This pinion drives the lure of a cat toy and is also the slipping half of its friction clutch. Heights count from the clutch flange, on the pinion's axis.

- Below: an acetal flange, 12.6 mm across, at 0. It turns with the motor at up to about 175 rpm.
- Through it: the flange's round hub, 7.4 mm across.
- Above: a coil spring, 9.6 mm outside and 8 mm inside, bears at 5.6 mm with 6.7 N.
- Beside it: an acetal internal gear with 60 teeth, module 1, 20° pressure angle, profile shift 0.3 and tooth spaces 0.15 mm wide of nominal. Its centre is 22.5 mm away and its teeth stand from 0.3 to 5.3 mm. It is lowered over the pinion in assembly.

We want a 4:1 reduction and a steady slip near 15 N mm, for minutes at a time. Light grease may be present. 50,000 a year.

A 4:1 ratio against 60 teeth means 15 teeth. Unshifted, that few would be undercut at 20°, so the profile is shifted by 0.3, which also keeps the 22.5 mm centre distance. The teeth are 0.15 mm thin, for 0.3 mm of backlash in all.

I mould it in PA6, because nylon runs better against acetal than acetal on itself. Nylon swells in damp air, and the backlash leaves room for that. The bore grows with the rest; it is 7.6 mm on the 7.4 mm hub so that the pinion slips freely.

Both end faces are flat and work as clutch faces. With mean radii of about 5.2 and 4.4 mm, 6.7 N and friction of 0.23, it slips at 15 N mm. That is a dry value: grease can bring it down to about 0.1, and the slip to 6.7 × 0.1 × (5.2 + 4.4) = 6.4 N mm, less than half of what we want. So the pinion, flange and spring must be fitted clean and dry, and the teeth left ungreased; nylon on acetal runs without at this load. The real friction needs testing. The tooth force at slip is only 15 / 7.5 = 2 N.

The body is 5.6 mm high and overlaps the ring's teeth by 0.3 mm at each end. The upper tips are bevelled, so the ring finds its mesh as it comes down.

CAD program (CadQuery, mm):

```python
"""Pinion. Its axis is z, and the clutch flange, height 0 in the brief, lies at z = 33.7."""

import math
import cadquery as cq

JOURNAL_Z = 33.7
MODULE = 1
PINION_TEETH = 15
SHIFT = 0.3
PRESSURE_ANGLE = 20
BACKLASH = 0.3
FACE_W = 5
HUB_D = 7.4
PINION_Z, PINION_W = JOURNAL_Z, FACE_W + 0.6
SPRING_Z = PINION_Z + PINION_W


def tan(degrees):
    return math.tan(math.radians(degrees))


def polar(radius, degrees):
    return radius * math.cos(math.radians(degrees)), radius * math.sin(math.radians(degrees))


def turned(*path):
    """The solid that a section sweeps about z."""
    return cq.Workplane("XZ").polyline(path).close().revolve(360, (0, 0, 0), (0, 1, 0))


def bore(d, z0, z1, lead=0.3, draft=0.6):
    """A cored hole from z0 to z1, d across at half its depth, with a lead-in at z0."""
    taper = abs(z1 - z0) / 2 * tan(draft)
    return turned((0, z0), (d / 2 + taper + lead, z0), (d / 2 + taper, z0 + math.copysign(lead, z1 - z0)), (d / 2 - taper, z1), (0, z1))


def teeth(count, inner_r, outer_r, fatter):
    """The outline of an involute wheel with a tooth on +x, between two radii."""
    pitch_r = MODULE * count / 2
    base_r = pitch_r * math.cos(math.radians(PRESSURE_ANGLE))

    def involute(r):
        a = math.acos(min(base_r / r, 1))
        return math.degrees(math.tan(a) - a)

    half = math.degrees((MODULE * (math.pi / 2 + 2 * SHIFT * tan(PRESSURE_ANGLE)) + fatter) / (2 * pitch_r)) + involute(pitch_r)
    start = max(base_r, inner_r)
    flank = [(r, half - involute(r)) for r in (start, start + 0.4 * (outer_r - start), outer_r)]
    root = flank[0][1]
    step = 360 / count

    outline = cq.Workplane("XY").moveTo(*polar(inner_r, -root))
    for k in range(count):
        middle = step * k
        rising = [polar(r, middle - a) for r, a in flank]
        falling = [polar(r, middle + a) for r, a in reversed(flank)]
        if start > inner_r:
            outline = outline.lineTo(*rising[0])
        outline = (
            outline.threePointArc(rising[1], rising[2])
            .threePointArc(polar(outer_r, middle), falling[0])
            .threePointArc(falling[1], falling[2])
        )
        if start > inner_r:
            outline = outline.lineTo(*polar(inner_r, middle + root))
        outline = outline.threePointArc(polar(inner_r, middle + step / 2), polar(inner_r, middle + step - root))
    return outline.close()


pitch_r = MODULE * PINION_TEETH / 2
pinion = (
    teeth(PINION_TEETH, pitch_r - MODULE * (1.25 - SHIFT), pitch_r + MODULE * (1 + SHIFT), -BACKLASH / 2)
    .extrude(PINION_W)
    .translate((0, 0, PINION_Z))
    .intersect(turned((0, PINION_Z), (pitch_r + 2, PINION_Z), (pitch_r + 2, SPRING_Z - 1), (pitch_r, SPRING_Z), (0, SPRING_Z)))  # leads the ring into mesh
    .cut(bore(HUB_D + 0.2, PINION_Z, SPRING_Z, draft=0.5))
)

result = pinion
```
